One plate carries the whole drive of a pen linkage, so that it can be built on the bench. Coordinates (x, y) run from the middle of the head's front, in mm; 150 a year.

- Two shoulder housings at (±42, 35): pilot 27, three M3 screws on a 35 circle. Their spacing sets the writing's shape.
- Two worm blocks at (±74.6, 35), each with 3 mm dowels 24 apart and M4 screws 40 apart, along y. The worms push with 96 N; their distance from the shoulders must hold.
- M4 screws from below: rocker posts at x = -12.4 and 19.4, y = 67 and 83; motor brackets at x = ±59.6 and ±89.6, y = 74.3, and at (40.5, 145) and (40.5, 175).
- M3 sensor screws: x = ±38 and ±46, y = 84.2; (-19.3, 160) and (1.7, 160).
- M4 stud at (3.5, 15).
- Supports, M4: (±93.5, 11), (-34, 95), (73, 145).
- A circuit board below, x = -150 to -14, y = 108 to 186, must stay reachable.

Positions matter more here than strength: shoulders and worms must keep their distances. The outline is laser-cut from 6.35 mm 6061 plate, but every hole is made on the mill in one set-up. The plate is then anodised black.

The thickness gives the 27 mm pilots a seat 5.95 long under a lead-in of 0.4, and holds the dowels, whose holes are 2.98 for a press fit. The dowels take the worms' 96 N; the M4 screws only clamp.

The front part is 200 wide and carries shoulders, worms and rocker. It ends at y = 105, just ahead of the circuit board. Behind that only a strip from x = -9 to 82 goes on to 185, for the third motor. A small tongue reaches out to x = -24 for the outer sensor screw and covers little of the board.

Inner corners have radii of 3 to 8.

The model, in build123d:

```python
"""Head plate. Carries both shoulders, the rocker and the three motors.."""

import math
from build123d import *

COVER = 1.52
HEAVY = 2.66
LINK = 3.04
CLEAR = {3: 3.4, 4: 4.5, 5: 5.5}
LEAD_IN = 0.4
PRESS = 0.02
PLATE_T = 6.35
PLATE_POSTS = [(-93.5, 11), (93.5, 11), (-34, 95), (73, 145)]
SHOULDER_X, SHOULDER_Y = 42, 35
LOW_ARM_Z = 4.5
BALL_W = 5
LEFT_POST = 4
LEFT_ELBOW_Z = LOW_ARM_Z + LEFT_POST + BALL_W / 2
LEFT_FOREARM_Z = LEFT_ELBOW_Z - LINK / 2
SHIM = 0.5
WRIST_Z = LEFT_FOREARM_Z + LINK + SHIM
SLEEVE_L = 14.5
LIFT_SPACER = 3.5
WRIST_BALL_Z = WRIST_Z + 8 + SLEEVE_L + BALL_W / 2
LOW_BAR_Z = WRIST_BALL_Z - LINK / 2
LIFT_ARM_Z = LOW_BAR_Z + LINK + LIFT_SPACER
HIGH_BAR_Z = LIFT_ARM_Z + 5 + LIFT_SPACER
ROCKER_X = 3.5
ROCKER_Y = 75
ROCKER_W = 20
CAM_Y = 160
PRESSURE_Y = 15
ROCKER_TOP = HIGH_BAR_Z + LINK
CAM_D = 18.2
CAM_THROW = 1.2
CAM_PLAY = 1
CAM_L = 21.5
CAM_START = 7
MOTOR_Z = ROCKER_TOP + CAM_PLAY + CAM_D / 2 - CAM_THROW
POST_T = 9.525
POST_SCREW_Y = (-8, 8)
POST_X = [ROCKER_X + s * (ROCKER_W / 2 + 1.1 + POST_T / 2) for s in (-1, 1)]
WORM_MODULE = 1.25
SECTOR_TEETH = 40
WORM_D = 15
WORM_HELIX = math.degrees(math.asin(WORM_MODULE / WORM_D))
WORM_LEAD = math.pi * WORM_MODULE / math.cos(math.radians(WORM_HELIX))
SECTOR_R = WORM_LEAD * SECTOR_TEETH / (2 * math.pi)
WORM_X = SHOULDER_X + SECTOR_R + WORM_D / 2
WORM_REACH = 62
WORM_BLOCK_SCREWS = (-20, 20)
WORM_BLOCK_DOWELS = (-12, 12)
SHOULDER_BEAM = 30
HOUSING_PILOT = 27
HOUSING_PCD = 35
BRACKET_HOLES = [(-15, -20), (15, -20)]
FORK_BEAM = 8.2
FORK_SCREWS = [(-10.5, 0), (10.5, 0)]
SENSOR_BRACKET_SCREWS = [(-4, 11), (4, 11)]
UP = (0, 0, 1)
RIGHT = (1, 0, 0)
LEFT = (-1, 0, 0)
REAR = (0, 1, 0)
FRONT = (0, -1, 0)
CUT = Mode.SUBTRACT


def sketch_plane(axis, level):
    """The plane across an axis (or over another plane) at a level, and the way in which levels rise."""
    if isinstance(axis, Plane):
        return axis.offset(level), axis.z_dir
    return {"X": (Plane.YZ.offset(level), RIGHT), "Y": (Plane.XZ.offset(-level), REAR), "Z": (Plane.XY.offset(level), UP)}[axis]


def outline(plane, corners):
    """A closed sketch through corners (u, v) or (u, v, radius)."""
    with BuildSketch(plane) as sketch:
        Polygon(*[c[:2] for c in corners], align=None)
        for u, v, radius in (c for c in corners if len(c) == 3):
            fillet(sketch.vertices().sort_by_distance((u, v, 0))[0], radius)
    return sketch.sketch


def prism(axis, span, corners, mode=Mode.ADD):
    plane, way = sketch_plane(axis, span[0])
    extrude(outline(plane, corners), span[1] - span[0], dir=way, mode=mode)


def bosses(axis, span, d, places=((0, 0),), mode=Mode.ADD):
    plane, way = sketch_plane(axis, span[0])
    with BuildSketch(plane) as sketch:
        with Locations(*places):
            Circle(d / 2)
    extrude(sketch.sketch, span[1] - span[0], dir=way, mode=mode)


def holes(axis, span, d, places=((0, 0),)):
    bosses(axis, span, d, places, CUT)


def countersinks(axis, level, into, d, places=((0, 0),)):
    """90 degree cones, d across at the face; into is +1 or -1 along the axis."""
    plane, way = sketch_plane(axis, level)
    for place in places:
        with Locations(Plane(plane.from_local_coords(place), z_dir=Vector(way) * into)):
            Cone(d / 2, 0.5, d / 2 - 0.5, align=(Align.CENTER, Align.CENTER, Align.MIN), mode=CUT)


def seats(level, depth, d, places=((0, 0),)):
    """Bores along Z with a lead-in, from a face; depth is negative downward."""
    holes("Z", (level, level + depth), d, places)
    countersinks("Z", level, math.copysign(1, depth), d + 2 * LEAD_IN, places)


def circle_of(count, d, start=0, centre=(0, 0)):
    angles = [math.radians(start + 360 * k / count) for k in range(count)]
    return [(centre[0] + d / 2 * math.cos(a), centre[1] + d / 2 * math.sin(a)) for a in angles]


def about(centre, places):
    return [(centre[0] + u, centre[1] + v) for u, v in places]


def seat(x, y, z, way=UP, across=None):
    """The place of a part whose own Z points one way and whose X points across."""
    return Location(Plane((x, y, z), x_dir=across or (REAR if way[0] else RIGHT), z_dir=way))


def spot(place, *local):
    """A point of a placed part, in the coordinates in which it is placed."""
    return tuple(round(v, 3) for v in (place * Pos(*local)).position)


SHOULDERS = [(-SHOULDER_X, SHOULDER_Y), (SHOULDER_X, SHOULDER_Y)]
WORM_MOTORS = [seat(s * WORM_X, SHOULDER_Y + WORM_REACH, MOTOR_Z, FRONT) for s in (-1, 1)]
CAM_MOTOR = seat(ROCKER_X + ROCKER_W / 2 + 7, CAM_Y, MOTOR_Z, LEFT, FRONT)
MOTOR_BRACKETS = [*[motor * Pos(Z=HEAVY) * Rot(Y=180) for motor in WORM_MOTORS], CAM_MOTOR]
BRACKET_SCREWS = [spot(bracket, u, 0, w)[:2] for bracket in MOTOR_BRACKETS for u, w in BRACKET_HOLES]
BLOCK_SCREWS, BLOCK_DOWELS = ([(s * WORM_X, SHOULDER_Y + y) for s in (-1, 1) for y in places] for places in (WORM_BLOCK_SCREWS, WORM_BLOCK_DOWELS))
HOUSING_SCREWS = [p for centre in SHOULDERS for p in circle_of(3, HOUSING_PCD, 90, centre)]
POST_SCREWS = [(x, ROCKER_Y + y) for x in POST_X for y in POST_SCREW_Y]
SENSOR_BRACKETS = [(x, y + SHOULDER_BEAM + FORK_BEAM) for x, y in SHOULDERS]
SENSOR_FEET = [p for centre in SENSOR_BRACKETS for p in about(centre, SENSOR_BRACKET_SCREWS)]
CAM_SENSOR = spot(CAM_MOTOR, 0, 0, CAM_START + CAM_L + COVER / 2)[:2]

z = (0, PLATE_T)
with BuildPart() as part:
    prism("Z", z, [(-100, 3, 5), (100, 3, 5), (100, 105, 5), (82, 105, 8), (82, 185, 5), (-9, 185, 5), (-9, CAM_Y + 8, 3), (-24, CAM_Y + 8, 4), (-24, CAM_Y - 8, 4), (-9, CAM_Y - 8, 3),
                   (-9, 105, 8), (-100, 105, 5)])
    seats(PLATE_T, -PLATE_T, HOUSING_PILOT, SHOULDERS)
    holes("Z", z, 3, [*HOUSING_SCREWS, *SENSOR_FEET, *about(CAM_SENSOR, FORK_SCREWS)])
    holes("Z", z, 3 - PRESS, BLOCK_DOWELS)
    holes("Z", z, 4, [(ROCKER_X, PRESSURE_Y)])
    holes("Z", z, CLEAR[4], [*PLATE_POSTS, *BRACKET_SCREWS, *POST_SCREWS, *BLOCK_SCREWS])

result = part.part
```
